Two slewing cylinders lie side by side inside a welded pedestal box. Each swings on a pair of upright trunnion pins, one above it and one below. Please design the shelf that carries the pins; one goes above the cylinders and one below, so we need 120 a year.

Datum is the middle of the box, on the line of the pins. The side walls' inner faces are 585 mm to each side, and the shelf is welded to them. The pins stand 220 mm to each side. Each sits in a welded boss with a 90 mm spigot, which needs 1 mm of room all round so that the jig can place it. A web on the centre line ends 165 mm ahead of the pins; behind them 300 mm is free.

At relief pressure one pin pushes the shelf backward with 105 kN while the other pulls it forward with 62 kN. Both forces act 21 mm from the shelf's near face. It is dry inside, and no hand reaches in during use, but a fitter reaches in past the shelf to change pins and hoses.

The shelf is a beam lying flat between two walls, loaded mostly in its own plane, so a plain plate does the job. I cut it from S355, which welds readily to the box.

It is 1,170 mm long to meet both walls, 260 mm deep and 25 mm thick. That leaves 35 mm to the centre web. The weakest section is through a pin hole. Taking the ends as merely supported, the moment there is 19.3 kN·m. With the hole deducted the section modulus is 269,000 mm³, so the stress is 72 MPa. The pins' 34 mm offset adds about 35 MPa of twist.

The two holes are 92 mm, which gives the 90 mm spigots their 1 mm a side. The jig sets the bosses, so the holes stay as cut. Holes and outline are symmetrical, and the same plate serves above and below. The edges at the ends stay as cut, since they vanish in welds. But a fitter's hand meets the front and rear ones, and left as cut they would be sharp. So the four long edges are ground off by 0.5 mm at 45 degrees before the plate is welded in.

CAD program (build123d, mm):

```python
"""Trunnion shelf."""

from dataclasses import dataclass, replace
from build123d import *

TRUNNION = (220, 850)  # to each side of the slew axis and behind it
WELD_GAP = 1
WELD_STEP = 5
COLLAR = 45
PROUD = 8
EDGE_BREAK = 0.5  # cut edges that a hand meets are ground off at 45 degrees before welding
BOX_W = 1200
WALL_T = 15
INSIDE_W = BOX_W - 2 * WALL_T
SHELF_L = 260
SHELF_T = 25
EAR_T = 50
TRUNNION_PIN = 60


@dataclass(frozen=True)
class Boss:
    """The welded bosses of a pin: the left one has a collar for the cross bolt, the right one is plain."""
    pin: float
    outside: float
    length: float
    plain: float
    spigot: float  # from the inner end to the shoulder, which bears on the plate
    bolt: int


BOSS_70 = Boss(70, 110, EAR_T + COLLAR, EAR_T + PROUD, EAR_T, 12)
BOSS_60 = replace(BOSS_70, pin=TRUNNION_PIN, outside=100, spigot=SHELF_T)  # holds a trunnion pin, which has only this one support


def holes(points, d):
    with Locations(*points):
        Circle(d / 2, mode=Mode.SUBTRACT)


TRUNNIONS = [(x, 0) for x in (-TRUNNION[0], TRUNNION[0])]


def seat(boss):
    return boss.outside - 2 * WELD_STEP + 2 * WELD_GAP


with BuildPart() as part:
    with BuildSketch():
        Rectangle(INSIDE_W, SHELF_L)
        holes(TRUNNIONS, seat(BOSS_60))
    extrude(amount=SHELF_T)
    chamfer(part.edges().filter_by(Axis.X), EDGE_BREAK)  # front and rear; the ends vanish in welds

result = part.part
```
